An air nozzle blows across the upper bed of a chip conveyor. It needs a bracket at the bed's edge, 150 a year.

Datum is an existing M6 x 16 bed screw, 11.1 in from the edge; the bracket shares it. Under the head that screw already passes the bed, a washer, a flange and a nut, 12.3 in all. Its head is 10.5 across and 3.3 high. The bed there is convex along its length, with a 508 radius.

The nozzle has an M12 x 1 thread and is clamped by two nuts, 18 across flats and 6 thick, one on each side of the bracket. It points straight across the bed, 14 to 20 above it and up to 30 uphill of the screw. Its hose end stands 51.4 outward from the screw and may be pulled with 50 N in any direction. Wet with coolant; magnets pass below.

One screw has to hold the bracket, and its length limits the foot to 16 - 12.3 = 3.7. I take 3 mm stainless 304, which stands the coolant and isn't drawn by the magnets.

It is a small angle, laser cut and bent: the foot 40 long, the upright 60 long, 30 high and just outside the bed's edge. A 50 N pull downward acts 51.4 from the screw. Across the foot's net 33 x 3 section that is 2570 / 49.5 = 52 MPa.

Friction alone can't be trusted to keep the bracket from turning. The same pull along the bed puts 2570 N mm on the foot about its one screw, and friction is little against it: wet, with 5 kN of clamping, a friction of 0.1 and a mean radius of 4.4, that is 2200 on the bed. The screw's head grips the foot too, but a downhill pull unscrews it once the thread gives, at 5000 x 2.68 x (0.115 - 0.059) = 750. The 2950 in all is only 1.15 times the pull's 2570, too little where the friction is a guess, and a slip would loosen the bed screw as well. So the upright has an ear at each end, 10 long beyond the foot, that runs straight down to 4 below the foot's underside and bears on the bed's edge. The bracket is held against that edge while the screw is tightened.

If friction gives nothing against turning, a downhill pull presses the near ear's tip, 19 from the screw, on the edge with 2570 / 19 = 135 N. The ear is 8 wide and bends over at most 11: 1485 / 12 = 124 MPa, where 304 yields at 205. An uphill pull bears on the other ear, 41 from the screw, with less. A slit 2 wide, up to 7 above the foot's underside, frees each ear from the bend and leaves room for a 40 long bending tool.

The nozzle's 12.5 hole is 17 up and 16 uphill of the screw. At that height the inner nut's lowest corner is at 6.6, just above the end of the bend at 6 and the screw's head at 6.3.

Both holes lie close to the bend, which would distort them, so they are drilled afterwards. On the curved bed the flat foot lifts by less than 1 at its far end. At the far ear's tip the bed lies 1.7 below the foot's underside, so that the ear still overlaps its edge by 2.3.

The part in CadQuery (millimetres):

```python
"""Nozzle tab. A bent angle whose foot shares a bed bolt, and whose two ears bear on the bed's edge.

x runs uphill, y outward from the bed's middle line, and z up from the foot's underside. The bolt stands at x = -11, y = 128.6.
"""

import cadquery as cq

BED_W = 279.4
BOLT_HOLE = 7
NOZZLE_X = 5
NOZZLE_RISE = 17
TAB_L, TAB_H, TAB_T, TAB_TOE_Y, TAB_BOLT_X = 40, 30, 3, 118, -11  # the nozzle's bracket
EAR_L, EAR_DROP = 10, 4  # how far each ear reaches beyond the foot's end, and below its underside
SLIT_W, SLIT_TOP = 2, 7  # between ear and bend
NOZZLE_HOLE = 12.5
BODY_W = 235

WALL_Y = BODY_W / 2
FLANGE_W = (BED_W - BODY_W) / 2
BOLT_Y = WALL_Y + FLANGE_W / 2
TAB_IN_Y = BED_W / 2
TAB_OUT_Y = TAB_IN_Y + TAB_T
BEND_Y = TAB_IN_Y - TAB_T  # centre of the bend, inside radius TAB_T
BEND_Z = 2 * TAB_T
EAR_OUT_X = TAB_L / 2 + EAR_L
EAR_IN_X = TAB_L / 2 + SLIT_W

tab = (
    cq.Workplane("YZ")
    .moveTo(TAB_TOE_Y, 0)
    .lineTo(BEND_Y, 0)
    .tangentArcPoint((TAB_OUT_Y, BEND_Z), relative=False)
    .lineTo(TAB_OUT_Y, TAB_H)
    .lineTo(TAB_IN_Y, TAB_H)
    .lineTo(TAB_IN_Y, BEND_Z)
    .tangentArcPoint((BEND_Y, TAB_T), relative=False)
    .lineTo(TAB_TOE_Y, TAB_T)
    .close()
    .extrude(TAB_L / 2, both=True)
)

# The upright above the slits, with an ear down each end
upright = (
    cq.Workplane("XZ", origin=(0, TAB_IN_Y, 0))
    .polyline([
        (-EAR_OUT_X, TAB_H),
        (EAR_OUT_X, TAB_H),
        (EAR_OUT_X, -EAR_DROP),
        (EAR_IN_X, -EAR_DROP),
        (EAR_IN_X, SLIT_TOP),
        (-EAR_IN_X, SLIT_TOP),
        (-EAR_IN_X, -EAR_DROP),
        (-EAR_OUT_X, -EAR_DROP),
    ])
    .close()
    .extrude(-TAB_T)
)
bolt_hole = cq.Workplane("XY").center(TAB_BOLT_X, BOLT_Y).circle(BOLT_HOLE / 2).extrude(TAB_H)
nozzle_hole = cq.Workplane("XZ").center(NOZZLE_X, NOZZLE_RISE).circle(NOZZLE_HOLE / 2).extrude(-BED_W)

result = tab.union(upright).cut(bolt_hole).cut(nozzle_hole)
```
